Outer shell of the door of a UV darkroom cabinet. A folded steel liner fits inside it and carries the light seal. Heights are above the bench; depths are forward from the liner's rear face, mm.

- The liner measures 397.2 x 480.2 outside and 17.5 deep, centred at height 253.5.
- The door covers the seal, 384 wide from 21 to 454, and a safety switch that reaches up to 487. Buttons above it begin at 514.
- Room: from the hinge leaves, 200 left of centre, to 205 right; heights 10 to 505, depth 25.
- Left side, seen from the front: three hinge leaves, from depth 2.25 to 17.75. Their M4 screws are at depth 10.25, heights 57.5, 82.5, 225.5, 250.5, 393.5 and 418.5, and enter the liner.
- Right side: M4 screws into the liner at depth 10, heights 70, 238 and 406.
- Handle: M4 screws at heights 202 and 298, 360 from the left side, with a 2 mm backing plate. Pull: 27 N in use, 70 N at worst.
- 300 a year.

The liner takes the hinge screws and the seal, so the shell can be light. I fold it from 1 mm DC01, laser-cut and powder-coated. It weighs about 1.8 kg; 1.5 mm sheet would add 0.9 kg that hangs in front of the cabinet's feet whenever the door is open.

The shell is a pan of 400 x 483 mm, which leaves the liner 0.4 mm of play on each side. Screwed together, the two make a closed box, far stiffer than either sheet.

Its rim is 20 mm deep. The bend takes 2 mm of that, and the 18 mm of flat holds the whole 15.5 mm hinge leaf. A leaf that ran onto the bend would rock.

Six 4.5 mm holes on the hinge side and three on the other let M4 screws through to the liner. Two more in the face take the handle, whose pull the backing plate spreads over the thin sheet.

CAD program (FreeCAD, mm):

```python
"""Door, drawn lying on its outer face: the origin is the middle of that face, x runs toward the hinges, y up the door and z back toward the cabinet.

The places below are in the cabinet's axes: x from the middle toward the hinges, y forward with the liner's rear face at 386.5, z up from the bench.
RIGHT and LEFT are as seen from behind the cabinet, so the hinges are on the RIGHT.
"""

import FreeCAD as App
import Part
from FreeCAD import Vector

WIDTH = 400
DEPTH = 380
THIN, THICK = 1, 2  # every bend has an inside radius of one thickness
SIDE_X = WIDTH / 2
CLEAR_M4 = 4.5
DOOR_W, DOOR_Z, DOOR_T = WIDTH, (12, 495), 20
DOOR_H, DOOR_MID = DOOR_Z[1] - DOOR_Z[0], sum(DOOR_Z) / 2
FACE_Y, DOOR_GAP = DEPTH + THICK, 4.5
LINER_Y = FACE_Y + DOOR_GAP
HINGE_Z = (70, 238, 406)
HINGE_SCREWS = 25
LEAF_T = 4
HINGE_X, HINGE_Y = SIDE_X + LEAF_T, FACE_Y + DOOR_GAP / 2
HANDLE_SPAN = 96
HANDLE_X = -160
CATCH_Z = 250
UP = Vector(0, 0, 1)
RIGHT = Vector(1, 0, 0)
LEFT = Vector(-1, 0, 0)
FRONT = Vector(0, 1, 0)
REAR = Vector(0, -1, 0)
BOTH = (1, -1)


def at(x, y, z, normal=UP, along=None):
    """A place whose z axis is normal and whose x axis is along."""
    along = along or (FRONT if normal.x else RIGHT)
    return App.Placement(Vector(x, y, z), App.Rotation(along, normal.cross(along), normal, "ZXY"))


DOOR = at(0, LINER_Y + DOOR_T, DOOR_MID, REAR)
PULL_SEATS = [at(HANDLE_X, LINER_Y + DOOR_T, CATCH_Z + s * HANDLE_SPAN / 2, FRONT) for s in BOTH]
LEAF_SEATS = [at(HINGE_X, HINGE_Y + HINGE_SCREWS / 2, z + s * HINGE_SCREWS / 2, RIGHT) for z in HINGE_Z for s in BOTH]
LINER_SEATS = [at(-DOOR_W / 2, LINER_Y + DOOR_T / 2, z, LEFT) for z in HINGE_Z]


def holes(home, places, d, reach=6):
    """Round holes through the piece that stands at home."""
    tools = []
    for place in places:
        tool = Part.makeCylinder(d / 2, 2 * reach, Vector(0, 0, -reach))
        tools.append(tool.transformed((home.inverse() * place).toMatrix()))
    return tools


def bend(length, t, angle=90):
    """The curved metal of a bend that starts on the x axis and runs toward +y."""
    x = length / 2
    profile = Part.makePolygon([Vector(-x, 0, 0), Vector(-x, 0, t), Vector(x, 0, t), Vector(x, 0, 0), Vector(-x, 0, 0)])
    return Part.Face(profile).revolve(Vector(0, 0, 2 * t), RIGHT, angle)


def pan(w, d, t, height):
    """A tray whose four flanges close at the corners."""
    flat_w, flat_d = w - 4 * t, d - 4 * t
    sheet = Part.makeBox(flat_w, flat_d, t, Vector(-flat_w / 2, -flat_d / 2, 0))
    long, short = w - 2 * t - 0.4, d - 2 * t - 0.4
    flanges = []
    for angle in (0, 90, 180, 270):
        reach, span, length = (d, flat_w, long) if angle in (0, 180) else (w, flat_d, short)
        edge = App.Placement(Vector(0, 0, 0), App.Rotation(UP, angle)) * App.Placement(Vector(0, reach / 2 - 2 * t, 0), App.Rotation())
        wall = Part.makeBox(length, t, height - 2 * t, Vector(-length / 2, t, 2 * t))
        flanges += [piece.transformed(edge.toMatrix()) for piece in (bend(span, t), wall)]
    return sheet.multiFuse(flanges).removeSplitter()


door = pan(DOOR_W, DOOR_H, THIN, DOOR_T)
door = door.cut(holes(DOOR, PULL_SEATS + LEAF_SEATS + LINER_SEATS, CLEAR_M4, 12))

result = door
Part.show(result)
```
